A bundle of nine polyurethane hoses, 18 mm across, comes up out of the robot's cabinet and is dragged in every direction as the arm turns. A spring reel pulls it back with 15 N. I need the outlet it slides through.

It sits in a 56 mm hole in the cabinet's 2 mm steel top, with three M4 x 12 screws coming from below on a 78 mm circle. Measured from the hole's centre, the nearest wall is 57 mm away; above the sheet there is free height. Below the sheet, keep within 30 mm. The hoses should not be bent tighter than 15 mm radius where they leave, and must not be chafed over two shifts a day in a dusty hall. Quantity: 500 a year.

Hoses that slide all day need a smooth, slippery edge, and the pull can come from any side. That asks for a round bell mouth in acetal, which slides dry. At 500 a year it is turned from bar; a mould would be hard to repay.

The throat is 32 mm, so the 18 mm bundle moves freely. Above it the bore opens with a 30 mm radius, twice the hoses' limit. That radius sets the outside: 98 mm across and 28 mm high, which still clears the wall by 8 mm. The lower edge is rounded to 9 mm.

A 55.4 mm neck centres the guide in the sheet's hole and reaches 12 mm down, so the hoses never touch the cut steel. The flange covers the hole and takes three blind M4 threads, 12 mm deep. The screws fill 10 mm of them, and no head lies in the hoses' path.

CAD program (CadQuery, mm):

```python
"""Hose guide."""

import cadquery as cq

PITCH = {4: 0.7}
GUIDE_HOLE_D = 56
GUIDE_BORE_R, GUIDE_FLARE, GUIDE_R, GUIDE_H, GUIDE_NECK, GUIDE_SCREW, GUIDE_SCREW_R = 16, 30, 49, 28, 12, (4, 12), 39


def tap_drill(d):
    return round(d - PITCH[d], 1)


def guide_screws(body):
    return body.copyWorkplane(cq.Workplane("XY")).polarArray(GUIDE_SCREW_R, 45, 360, 3)


def tap(body, d, depth):
    """Blind threads, drilled two pitches deeper."""
    body = guide_screws(body).circle(d / 2).cutBlind(depth)
    return guide_screws(body).circle(tap_drill(d) / 2).cutBlind(depth + 2 * PITCH[d])


def make_hose_guide():
    """The hoses slide over its flare, whichever way the arm draws them"""
    neck = GUIDE_HOLE_D / 2 - 0.3
    lip, rim, chamfer = 9, 2, 1
    guide = (
        cq.Workplane("XZ")
        .moveTo(GUIDE_BORE_R, -GUIDE_NECK + lip)
        .lineTo(GUIDE_BORE_R, GUIDE_H - GUIDE_FLARE)
        .tangentArcPoint((GUIDE_BORE_R + GUIDE_FLARE, GUIDE_H), relative=False)
        .lineTo(GUIDE_R - rim, GUIDE_H)
        .tangentArcPoint((GUIDE_R, GUIDE_H - rim), relative=False)
        .lineTo(GUIDE_R, 0)
        .lineTo(neck, 0)
        .lineTo(neck, -GUIDE_NECK + chamfer)
        .lineTo(neck - chamfer, -GUIDE_NECK)
        .lineTo(GUIDE_BORE_R + lip, -GUIDE_NECK)
        .tangentArcPoint((GUIDE_BORE_R, -GUIDE_NECK + lip), relative=False)
        .close()
        .revolve(360, (0, 0), (0, 1))
    )
    return tap(guide, *GUIDE_SCREW)


result = make_hose_guide()
```
